- End washer that keeps a pressed and keyed wheel hub on its shaft, on a slow transfer cart.
- Shaft: 50 mm, with an M16 thread in its end. The shaft ends 1 mm inside the hub's face.
- Hub: 50 mm bore with a keyway reaching 28.8 mm from the axis. The washer sits in a recess, 146 mm wide and 29 mm deep.
- Screw: M16 × 40 hexagon head, 10 mm high. It must stay inside the recess.
- Load: 4 kN along the axle, in either direction, whenever the cart moves sideways.
- Dry hall with grinding dust. The wheel comes off only for repair.
- 160 needed a year.

The washer has to press on the hub and not on the shaft. The 1 mm gap at the shaft's end sees to that, so a plain flat disc will do.

It is 70 mm across. That is 6 mm beyond the deepest point of the keyway all round, so the washer also closes the keyway. The 4 kN side force lies on a ring from about 26 to 34.5 mm radius, some 1,600 mm², at 2.5 MPa.

At 8 mm thick it bridges the 50 mm bore under the screw's head, but not at the screw's full torque. An M16 screw of class 8.8 would then pull with some 80 kN, about 16 mm inside the edge of the seat. That is 80,000 × 16 / π = 407 N m on a section of (70 − 17.5) × 8² / 6 = 560 mm³, or 730 MPa, and C45 yields at about 300 MPa. So the screw is set with threadlocker and tightened to 40 N m, no more. It then pulls with about 12.5 kN, three times the side force, and the washer sees about 114 MPa. Washer and head take 18 of the recess's 29 mm, so nothing stands out of the wheel.

I turn it from C45 bar and blacken it, since paint would creep under the screw and let it loosen. The hole is 17.5 mm. The outer edge has a 1.5 mm chamfer on the visible side and 0.5 mm on the seat.

The part in FreeCAD (millimetres):

```python
"""Hub washer."""

import math
import FreeCAD as App
import Part
from FreeCAD import Vector

CLEAR = {4: 4.5, 5: 5.5, 6: 6.6, 8: 9, 10: 11, 12: 13.5, 16: 17.5, 24: 26}


def chamfered(profile):
    """The corners (radius, z) of a turned section; a third number chamfers that corner."""
    out = []
    for before, (r, z, *c), after in zip(profile[-1:] + profile[:-1], profile, profile[1:] + profile[:1]):
        if not c:
            out.append((r, z))
            continue
        for p in (before, after):
            far = math.dist(p[:2], (r, z))
            out.append((r + c[0] * (p[0] - r) / far, z + c[0] * (p[1] - z) / far))
    return out


def turned(profile):
    points = [Vector(r, 0, z) for r, z in chamfered(profile)]
    face = Part.Face(Part.makePolygon(points + points[:1]))
    return face.revolve(Vector(0, 0, 0), Vector(0, 0, 1), 360)


WASHER_PROFILE = [(CLEAR[16] / 2, 0), (35, 0, 0.5), (35, 8, 1.5), (CLEAR[16] / 2, 8)]


def make_hub_washer():
    return turned(WASHER_PROFILE)


result = make_hub_washer()
Part.show(result)
```
